A robot's upper arm is an aluminium tube between two joint housings. An end piece must join the tube to each housing. Datum: the root of the housing's collar, z toward the tube.

- Collar: bore 88 mm, mouth at z = 15, floor at z = −2 with a 66 mm cable opening. Eight M8 cone-point set screws point inward at z = 7.5, the first 22.5° from a 4 mm dowel hole in the floor at radius 39 mm.
- A cover band, 113 mm outside, surrounds the collar up to z = 15.6.
- Tube: 80 mm outside, bored to 74.4 mm for 31 mm, its end at z = 34. Two 6 mm pin holes pass through its wall at z = 49, 40° either side of the dowel hole.
- The two joints' axes must stay parallel.
- Peak load 204 Nm, in bending or torsion; cables pass through the middle.
- 200 a year, for indoor use.

Every interface is round and on one axis, so the piece is turned from 6061-T6 bar, with its screw seats and pin holes made in a jig that locates on the dowel hole. It is tumbled and left bare.

The spigot is 87.92 mm across and bottoms on the collar's floor. Its conical seats lie at z = 7.8, 0.3 mm beyond the screws, so tightening wedges the spigot down onto the floor. With a 64 mm bore its wall is 12 mm thick, enough for seats and dowel. Outside, a shoulder level with the band tapers to the tube's 80 mm.

The plug is 30 mm long, with 0.03 mm all round for adhesive. At 204 Nm the bond sees 0.8 MPa in torsion and about 1.6 MPa in bending. Two 6 mm pins clock the end and back the bond up. Alone in torsion, they would carry 2.7 kN each, or 97 MPa in shear.

CAD program (CadQuery, mm):

```python
"""Upper arm end."""

import cadquery as cq

UPPER_D = 80
UPPER_CONE = 18
UPPER_LAP = 30
UPPER_SEAT, UPPER_PIN, UPPER_PIN_ANGLE = 74.4, 6, 40  # the tube's bored ends, and the two pins that clock each plug
UPPER_BORE = 64
SLIP, MODULE_PLAY = 0.03, 0.08  # taken off a spigot that is pushed or bonded into its bore, and off those between modules
DRAW = 0.3  # how far a collar screw's seat lies off its axis

end_d = 113  # barrel at its output end, branch and band
band = 16
spigot_d = 88
dowel = (4, 39)  # diameter, radius
radial = (8, 12)  # a collar's set screws: thread, length
screws = 8  # in each ring of screws

SOCKET_FLOOR = -2  # a socket's floor, from the root of its collar
SIDES = (1, -1)  # left and right

neck, plug = band + UPPER_CONE, UPPER_SEAT - 2 * SLIP
profile = [
    (UPPER_BORE, SOCKET_FLOOR),
    (spigot_d - MODULE_PLAY, SOCKET_FLOOR),
    (spigot_d - MODULE_PLAY, band),
    (end_d, band),
    (end_d - 4, band + 6),
    (UPPER_D + 4, neck - 4),
    (UPPER_D, neck),
    (plug, neck),
    (plug, neck + UPPER_LAP),
    (UPPER_BORE + 4, neck + UPPER_LAP),
    (UPPER_BORE + 4, band + 4),
    (UPPER_BORE, band + 2),
]


def circle_at(z):
    return lambda e: e.geomType() == "CIRCLE" and abs(e.Center().z - z) < 0.01


piece = (
    cq.Workplane("XZ")
    .polyline([(d / 2, z) for d, z in profile])
    .close()
    .revolve(360, (0, 0, 0), (0, 1, 0))
)
piece = piece.edges().filter(circle_at(band + 6)).fillet(5)
piece = piece.edges().filter(circle_at(neck - 4)).fillet(6)
piece = piece.faces("<Z").edges(cq.selectors.RadiusNthSelector(0)).chamfer(0.5)
piece = piece.faces("<Z").edges(cq.selectors.RadiusNthSelector(-1)).chamfer(1)
piece = piece.faces(">Z").edges(cq.selectors.RadiusNthSelector(-1)).chamfer(0.8)

# Countersunk seats of the collar's screws
m = radial[0]
seat_d, sink = 2.5, m + 2 * DRAW
seat = (
    cq.Workplane("XZ", origin=(spigot_d / 2, 0, (band - 1) / 2 + DRAW))
    .polyline([
        (0.6, 0),
        (0.6, sink / 2),
        (0, sink / 2),
        (-(sink - seat_d) / 2, seat_d / 2),
        (-m / 2, seat_d / 2),
        (-m / 2 - 0.3 * seat_d, 0),
    ])
    .close()
    .revolve(360, (0, 0, 0), (1, 0, 0))
)
for k in range(screws):
    piece = piece.cut(seat.rotate((0, 0, 0), (0, 0, 1), (k + 0.5) * 360 / screws))

# Dowel hole, ending in the drill's point
dowel_d, dowel_depth = dowel[0] - 0.02, dowel[0] + 1.5
dowel_hole = (
    cq.Workplane("XZ", origin=(dowel[1], 0, SOCKET_FLOOR))
    .polyline([
        (0, -0.6),
        (dowel_d / 2, -0.6),
        (dowel_d / 2, dowel_depth),
        (0, dowel_depth + 0.3 * dowel_d),
    ])
    .close()
    .revolve(360, (0, 0, 0), (0, 1, 0))
)
piece = piece.cut(dowel_hole)

# Either side of the dowel hole's direction. Their pins keep the two joints' axes parallel, and back the bond up
pin_hole = (
    cq.Workplane("YZ", origin=(UPPER_SEAT / 2 - 4.1, 0, neck + UPPER_LAP / 2))
    .circle((UPPER_PIN - 0.02) / 2)
    .extrude(4.7)
)
for side in SIDES:
    piece = piece.cut(pin_hole.rotate((0, 0, 0), (0, 0, 1), side * UPPER_PIN_ANGLE))

result = piece
```
